One block carries a digit's knuckle and worm drive: six per hand, 120 a year. Datum: pivot centre; up is toward the fingertip, back is away from the palm. Sizes in mm.

- Pivot: two bushes, 5 outside, flanges 7.8 × 0.6. Between them turns a tongue 8.6 wide with a 13.2 wheel.
- Worm: 8.2 × 12.35, axis 9.5 back, starting 7 below. Under it, a bearing 8 × 3.5 on a 2 thick plate; under the plate, a bush for the shaft, 8.02 × 1.4, pressed in; above the worm, an M6 × 0.5 cap.
- Gearmotor: 15 across, 8 pilot, face 15 below, M1.6 screws at ±5.9.
- Frame: two M2.5 screws from below at ±3.25, 1 forward.
- Link: 2 m6 dowel, 4.6 back and 8.3 up; ears 12.2 apart.
- Open finger: rests 2.2 back, 8 up, with 4.3 N m.

Holding puts 0.84 kN on the worm. Drives stand 19.5 apart. Dry, dusty rooms. Smallest cutter: 3.

The open finger presses its stop with 4.3 N m / 8 mm = 540 N, and the worm's thrust passes through thin cheeks, so the block is milled from 7075. It is 15 mm wide, like the motor. A 9 mm fork leaves two 3 mm cheeks for the bushes.

Gearhead pilot and thrust bearing share one 8 mm bore, cut in one set-up with the cap's seat, so the worm runs true. The plate slides into a slot from the back. The motor's screws come from above through 3.4 mm key ways and clamp block, plate and gearhead together. A window behind the worm lets it in, and two 2 mm holes bring grease to the bearing.

The lug above the fork does two jobs: its front face is the finger's stop, and it holds the link's dowel in a seat reamed to 1.996–2.000 mm. The crown is cut to 12 mm so that the link's ears pass on each side. Inside corners of 1.6 mm suit the 3 mm cutter.

The part in build123d (millimetres):

```python
"""Knuckle housing."""

import math
from functools import cache
from build123d import *

MODULE = 0.6
WHEEL_TEETH = 20
WORM_PITCH_D = 7
WORM_Y = -(WORM_PITCH_D + MODULE * WHEEL_TEETH) / 2
MOTOR_SCREW_X, MOTOR_SCREW_HOLE, DRIVER_WAY = 5.9, 1.8, 3.4
THRUST_BEARING = (3, 8, 3.5)  # F3-8M: bore, outside, width
CAP_THREAD = (6, 0.5)
CAP_SEAT = (5.5, 7.4)
GREASE_D, GREASE_Z, GREASE_ANGLE = 2, -7.9, 55  # two holes lead to the thrust bearing
HALF = 7.5  # half the width of a housing
FORK = 4.5
FOOT_Z, CROWN_Z, CHEEK_R = -15, 10.7, 5
WINDOW_Z, WINDOW_Y = (-7, 5.5), -7.7
CROWN_HALF, CROWN_BACK, COLLAR_Y = 6, (-17, 6.4), -8.3  # COLLAR_Y: centre of the round back above the foot
CROWN_BEVEL, CROWN_BEVEL_LINE = 1.5, ((-6, 12.6), (-16, 7.8))  # a facet on each side of the crown: a chamfer along this line, which runs out before the lug
WHEEL_ROOM = (-5.8, 6.4)  # y and z to which the fork is opened for the wheel
PLATE_Z = -12.5
PLATE_T = 2
PLATE_SAW_D, PLATE_FRONT = 32, -5.2  # the slot's end is the arc of a slitting saw
MOUNT_X = 3.25
MOUNT_Y = 1
BUSH_D = 5
BUSH_FLANGE = (8, 0.6)
DOWEL_D = 2
LEAD_IN = 0.3
CORNER = 1.6
LINK_A = (-4.6, 8.3)
LUG_R = 2.4
STOP_Y = LINK_A[0] + LUG_R


def sin(angle):
    return math.sin(math.radians(angle))


def cos(angle):
    return math.cos(math.radians(angle))


def front(y):
    """The x-z plane at y; it faces -y."""
    return Plane.XZ.offset(-y)


def level(z):
    return Plane.XY.offset(z)


def outline(corners, plane=Plane.XY):
    """A closed sketch through corners (u, v) or (u, v, fillet radius)."""
    points = [c[:2] for c in corners]
    clockwise = sum(a[0] * b[1] - a[1] * b[0] for a, b in zip(points, points[1:] + points[:1])) < 0
    with BuildSketch(plane) as sketch:
        Polygon(*(points[::-1] if clockwise else points), align=None)
        for u, v, r in (c for c in corners if len(c) == 3):
            fillet(sketch.vertices().sort_by_distance((u, v, 0))[0], r)
    return sketch.sketch


def window(u0, u1, v0, v1, plane=Plane.XY, r=0):
    """A rectangle from u0 to u1 and v0 to v1, with corners of radius r."""
    return outline([(u, v, r) if r else (u, v) for u, v in ((u0, v0), (u1, v0), (u1, v1), (u0, v1))], plane)


def discs(points, d, plane=Plane.XY):
    with BuildSketch(plane) as sketch:
        with Locations(*points):
            Circle(d / 2)
    return sketch.sketch


def turned(corners):
    """Half a section (radius, z), to be revolved about z."""
    return outline(corners, Plane.XZ)


@cache
def bush_seats():
    """The two seats of a pivot's flanged bushes, along x."""
    flange, deep = BUSH_FLANGE[0] / 2, HALF - BUSH_FLANGE[1]
    with BuildPart() as seats:
        revolve(outline([(-HALF - 1, 0), (-HALF - 1, flange), (-deep, flange), (-deep, BUSH_D / 2), (deep, BUSH_D / 2), (deep, flange), (HALF + 1, flange), (HALF + 1, 0)]), Axis.X)
    return seats.part


MOTOR_SCREWS = [(s * MOTOR_SCREW_X, WORM_Y) for s in (-1, 1)]
MOUNT_SCREWS = [(s * MOUNT_X, MOUNT_Y) for s in (-1, 1)]
PLATE_SAW_Y = PLATE_FRONT - PLATE_SAW_D / 2
GREASE_WAYS = [(s * sin(GREASE_ANGLE), -cos(GREASE_ANGLE), 0) for s in (-1, 1)]


def housing_plan(centre, z):
    """A housing from above: flat sides, and a round back about y = centre."""
    with BuildSketch(level(z)) as plan:
        with Locations((0, centre)):
            Circle(HALF)
        add(outline([(-HALF, centre), (HALF, centre), (HALF, CHEEK_R), (-HALF, CHEEK_R)]))
    return plan.sketch


def housing_side():
    """A housing from the side: cheek, lug for the link's dowel, crown."""
    with BuildSketch(Plane.YZ) as profile:
        with BuildLine():
            Polyline(CROWN_BACK, (CROWN_BACK[0], FOOT_Z), (CHEEK_R, FOOT_Z), (CHEEK_R, 0))
            RadiusArc((CHEEK_R, 0), (0, CHEEK_R), -CHEEK_R)
            FilletPolyline((0, CHEEK_R), (STOP_Y, CHEEK_R), (STOP_Y, LINK_A[1]), radius=CORNER)
            RadiusArc((STOP_Y, LINK_A[1]), (LINK_A[0], CROWN_Z), -LUG_R)
            Line((LINK_A[0], CROWN_Z), (WINDOW_Y, CROWN_Z))
            TangentArc((WINDOW_Y, CROWN_Z), CROWN_BACK, tangent=(-1, 0))
        make_face()
    return profile.sketch


@cache
def make_knuckle_housing():
    seat, pilot, thread = THRUST_BEARING[1] / 2, CAP_SEAT[0] / 2, CAP_THREAD[0] / 2
    high, low = (Vector(0, *end) for end in CROWN_BEVEL_LINE)
    bevel = Plane(high, x_dir=(1, 0, 0), z_dir=low - high)
    with BuildPart() as housing:
        extrude(housing_plan(WORM_Y, FOOT_Z), PLATE_Z - FOOT_Z)
        extrude(housing_plan(COLLAR_Y, PLATE_Z), CROWN_Z - PLATE_Z)
        extrude(housing_side(), HALF + 1, both=True, mode=Mode.INTERSECT)
        for s in (-1, 1):  # the crown is narrower, for the link's ears
            extrude(window(s * CROWN_HALF, s * 9, -18, 6, level(CHEEK_R)), 7, mode=Mode.SUBTRACT)
            extrude(outline([(s * (CROWN_HALF - CROWN_BEVEL - 1), 1), (s * CROWN_HALF, 1), (s * CROWN_HALF, -CROWN_BEVEL)], bevel), math.dist(*CROWN_BEVEL_LINE), mode=Mode.SUBTRACT)
        extrude(window(-9, 9, -18, WINDOW_Y, level(WINDOW_Z[0])), WINDOW_Z[1] - WINDOW_Z[0], mode=Mode.SUBTRACT)  # worm window
        extrude(discs([(0, PLATE_SAW_Y)], PLATE_SAW_D, level(PLATE_Z)), PLATE_T, mode=Mode.SUBTRACT)  # slot for the thrust plate
        extrude(window(-FORK, FORK, *WINDOW_Z, front(CHEEK_R), CORNER), CHEEK_R - WINDOW_Y, mode=Mode.SUBTRACT)  # fork
        extrude(window(-FORK, FORK, 0, WHEEL_ROOM[1], front(CHEEK_R), CORNER), CHEEK_R - WHEEL_ROOM[0], mode=Mode.SUBTRACT)
        with BuildPart(mode=Mode.PRIVATE) as bore:  # one seat for the gearhead's pilot, the bush and the thrust bearing, and one for the cap
            revolve(turned([(0, FOOT_Z), (seat + LEAD_IN, FOOT_Z), (seat, FOOT_Z + LEAD_IN), (seat, WINDOW_Z[0] + 2), (pilot, WINDOW_Z[0] + 2),
                            (pilot, CAP_SEAT[1]), (thread, CAP_SEAT[1]), (thread, CROWN_Z), (0, CROWN_Z)]), Axis.Z)
        with Locations((0, WORM_Y)):
            add(bore.part, mode=Mode.SUBTRACT)
        for along in GREASE_WAYS:
            extrude(discs([(0, 0)], GREASE_D, Plane((0, WORM_Y, GREASE_Z), z_dir=along)), HALF + 1, mode=Mode.SUBTRACT)
        extrude(discs(MOTOR_SCREWS, MOTOR_SCREW_HOLE, level(FOOT_Z)), WINDOW_Z[0] - FOOT_Z, mode=Mode.SUBTRACT)
        extrude(discs(MOTOR_SCREWS, DRIVER_WAY, level(WINDOW_Z[0])), CROWN_Z - WINDOW_Z[0], mode=Mode.SUBTRACT)  # way for the key
        extrude(discs(MOUNT_SCREWS, 2.5, level(FOOT_Z)), WINDOW_Z[0] - FOOT_Z + 1.7, mode=Mode.SUBTRACT)  # M2.5
        add(bush_seats(), mode=Mode.SUBTRACT)
        extrude(discs([LINK_A], DOWEL_D, Plane.YZ), HALF, both=True, mode=Mode.SUBTRACT)
    return housing.part


result = make_knuckle_housing()
```
